A sliding rack must stop softly at both ends of its travel. One part is wanted for two duties: four carry rubber buffers on the fixed walls, and two strike them from the rack's rails.
- Rail web and wall face each other, 84 mm apart. The rail is a channel, 92 mm high inside.
- The buffer is 25 mm across with an M6 stud. Its axis lies 35 mm from the wall, along the travel.
- Each block is held by two M6 screws through the sheet, 22 mm apart, one above the other.
- On the rail, the block's free end also triggers an inductive switch. The switch's face is 72 mm from the web, and its range is 8 mm.
- Each stop takes about 350 N.
- 180 a year.

Because one block serves both duties, its length has to suit both. At 68 mm it ends 4 mm from the switch, well within the 8 mm range, and leaves 16 mm to the opposite face. The buffer's whole 25 mm face meets the striking block.

Stainless flat bar, 30 x 40 mm, is sawn to length, then drilled and tapped in a jig. The 40 mm height passes easily inside the 92 mm channel.

On the rail the buffer pushes 84 - 35 = 49 mm above the block's foot: 350 x 0.049 = 17 Nm. The screws sit 15 mm from the edge it would tip over, so they share 17 / 0.015 = 1130 N, little for two M6. All three threads are blind and 12 mm deep. The buffer's hole is in a 40 mm wide side, 35 mm up.

The part in FreeCAD (millimetres):

```python
"""Stop block. Carries a buffer on the housing, or strikes it from the rail's tail, where the end switches see its end face."""

import FreeCAD as App
import Part
from FreeCAD import Vector
from math import radians, tan

STOP_L, STOP_H, STOP_SCREW_PITCH, BUFFER_AT = 68, 40, 22, 35
STOP_T = 30
PITCH = {3: 0.5, 4: 0.7, 5: 0.8, 6: 1, 8: 1.25, 10: 1.5, 16: 2}
X = Vector(1, 0, 0)
Z = Vector(0, 0, 1)
SIDES = (-1, 1)


def tap_drill(d):
    return round(d - PITCH[d], 1)


def blind(point, along, d, thread):
    """A blind thread, drilled four pitches deeper; it ends in the drill's point."""
    depth = thread + round(4 * PITCH[d])
    core = tap_drill(d) / 2
    hole = Part.makeCylinder(d / 2, thread, point, along)
    drilled = Part.makeCylinder(core, depth, point, along)
    tip = Part.makeCone(core, 0, core / tan(radians(59)), point + along * depth, along)
    return hole.multiFuse([drilled, tip]).removeSplitter()


STOP_HOLES = [
    blind(Vector(STOP_T / 2, 0, BUFFER_AT), X * -1, 6, 12),
    *[blind(Vector(0, k * STOP_SCREW_PITCH / 2, 0), Z, 6, 12) for k in SIDES],
]

block = Part.makeBox(STOP_T, STOP_H, STOP_L, Vector(-STOP_T / 2, -STOP_H / 2, 0))
for hole in STOP_HOLES:
    block = block.cut(hole)

result = block.removeSplitter()
Part.show(result)
```
